- Top of the bracket that holds an outboard drive to a survey boat's stern.
- Datum: the drive strut's axis at hull-top level, x forward.
- It lies on the hull top (4 mm plastic) under two hand knobs with M6 studs 16 long, at x = 61 and 115. They need 6 mm of thread below the plastic.
- Two upright cheeks, 3 thick, are welded beneath. Their outer faces run from (16, ±22.6) to (130, ±39.6).
- A 4 mm pin stands 4 high at (124, -12) on the starboard hull and at (124, 12) on the port hull. A drive must not fit the wrong hull.
- A 400 N knock on the drive tips the bracket with 158 N m, aft end up.
- Salt water. 60 a year.

The knock makes the plate pivot on its front edge, so the aft knob does most of the holding, with about 2.2 kN. Between the cheeks, some 55 apart there, that bends the plate. Taking a strip 60 wide and 6 thick, less the 6.6 hole for the stud, 2,200 x 55/4 over 320 mm³ gives about 94 MPa. At 5 mm it would be 136.

The welds on both edges lie within 30 mm of the stud, so the plate is 5083-H111, which keeps about 125 MPa beside a weld. 5052-H32 has 160 as rolled, but softens there to about 80: 5 mm of it would start to bend at some 235 N of knock, not 400, and 6 mm at some 340.

The studs cap the other side: 16 - 6 - 4 leaves just the 6 mm of thread they need, and 7 mm of plate would leave only 5.

The outline follows the cheeks' outer faces, so their welds run along its edges. One 4.5 hole, 12 off the centreline, takes the pin. Turned over, the same plate suits the port drive, and on the wrong hull the pin meets solid metal. It is a flat laser-cut blank.

CAD program (build123d, mm):

```python
"""Stern plate."""

import math
from build123d import *

STERN_KNOBS = (-840, -786)
KEY_X = -777
KEY_Y = 12
KEY_D = 4
PLATE_T = 6  # 5083-H111, for its strength beside the welds; any thicker, and the knobs' studs run short of thread
STRUT_X = -901
COLLAR_R = 17
BRACKET_T = 3
BRACKET_TAPER = 8.5
BRACKET_FROM = 19
BRACKET_L = 115
CLEAR = {3: 3.4, 4: 4.5, 5: 5.5, 6: 6.6, 8: 9}


def cheek_point(along, out=0):
    """A point of the port cheek's inner face, which touches the collars' rings, seen from above."""
    turn = math.radians(BRACKET_TAPER)
    return (along * math.cos(turn) - (COLLAR_R + out) * math.sin(turn), along * math.sin(turn) + (COLLAR_R + out) * math.cos(turn))


KEY_WAY = (KEY_X - STRUT_X, -KEY_Y)  # the plate is turned over for the port drive

(x0, y0), (x1, y1) = (cheek_point(along, BRACKET_T) for along in (BRACKET_FROM, BRACKET_FROM + BRACKET_L))
with BuildPart() as top:
    with BuildSketch() as outline:
        Polygon((x0, -y0), (x1, -y1), (x1, y1), (x0, y0), align=None)
        fillet(outline.vertices(), 2)
        with Locations(*[(x - STRUT_X, 0) for x in STERN_KNOBS]):
            Circle(CLEAR[6] / 2, mode=Mode.SUBTRACT)
        with Locations(KEY_WAY):
            Circle(CLEAR[KEY_D] / 2, mode=Mode.SUBTRACT)
    extrude(amount=PLATE_T)

result = top.part
```
